The emergency stop of a contest rover sits on the outside of its wooden sample bin, beside a reset button. Design the enclosure for both.

- Wall: flat, 9 mm thick. M4 bolts pass through it 52 mm each side of the box's middle, 50 mm below the rim. The box must not stand above the rim.
- Buttons: both for 22 mm holes, with 14 mm of thread and a nut 27 mm across flats and 5 mm thick. They reach 36 mm behind the panel's face.
- The stop's head is 40 mm across, the reset's collar 30 mm.
- A 3.5 mm cable arrives from below, along the wall, under the stop button.
- People hit the stop hard.
- Two a year; dust and damp.

For two a year I print the box in ABS. A blow on the stop goes straight through the side walls into the bin, so the panel is the part to make stiff: it is 7 mm thick. With the 5 mm nut that uses 12 of the 14 mm of thread.

The buttons stand 40 mm apart, which leaves 5 mm between the stop's head and the reset's collar. The room inside is 80 x 40 mm, so the nuts can turn. With 3 mm walls the box measures 86 x 46 mm and ends 27 mm below the rim.

It is 52 mm deep: 36 for the buttons and 16 behind them for bending the wires.

A 4 mm strip runs out to both sides for the wall bolts, with their heads clear of the box. A 6 mm slot in the lower edge, under the stop button, lets the cable in.

Bolted on dry, the box would not keep out dust and damp: the slot is 6 x 6 mm for a 3.5 mm cable, and the open back only touches the wood. So I bed the back edge all round in 3 mm butyl cord, which the wall bolts squeeze flat, and pack the slot with the same round the cable. The cord has no solvent to attack the ABS. It stays soft, so the box comes off again to reach the nuts, and goes back on fresh cord.

The model, in OpenSCAD:

```openscad
// Stop box. Holds the stop and reset buttons on the bin's wall; z points away from the wall, y up.

$fn = 96;

PANEL_NUT = [22, 27, 5];
STOP_BOX_DEPTH = 52;
STOP_BOX_BOLT = 52;
STOP_X = -20;
RESET_X = 20;
PANEL = 7;
PANEL_THREAD = PANEL_NUT[0];

length = RESET_X - STOP_X + 46;
width = 46;
wall = 3;
foot = 4;
fillet = 3;
eps = 0.01;

module holes(d, xs, depth) {
    for (x = xs)
        translate([x, 0, -eps])
            cylinder(d = d, h = depth + 2 * eps);
}

module shell() {
    linear_extrude(STOP_BOX_DEPTH)
        offset(r = fillet)
            square([length - 2 * fillet, width - 2 * fillet], center = true);
}

// ears for the bolts, rounded at their ends and filleted into the box's sides
module ears() {
    linear_extrude(foot)
        offset(r = fillet) offset(r = -2 * fillet) offset(delta = fillet) {
            square([2 * STOP_BOX_BOLT + 16, 18], center = true);
            square([length, width - 2 * wall], center = true);
        }
}

difference() {
    union() {
        shell();
        ears();
    }
    translate([-length / 2 + wall, -width / 2 + wall, -eps])
        cube([length - 2 * wall, width - 2 * wall, STOP_BOX_DEPTH - PANEL + eps]);
    // for the lead; packed with butyl cord round it
    translate([STOP_X - 3, -width / 2 - eps, -eps])
        cube([6, width / 2 + eps, 6 + eps]);
    holes(PANEL_THREAD + 0.4, [STOP_X, RESET_X], STOP_BOX_DEPTH);
    holes(4.4, [STOP_BOX_BOLT, -STOP_BOX_BOLT], foot);
}
```
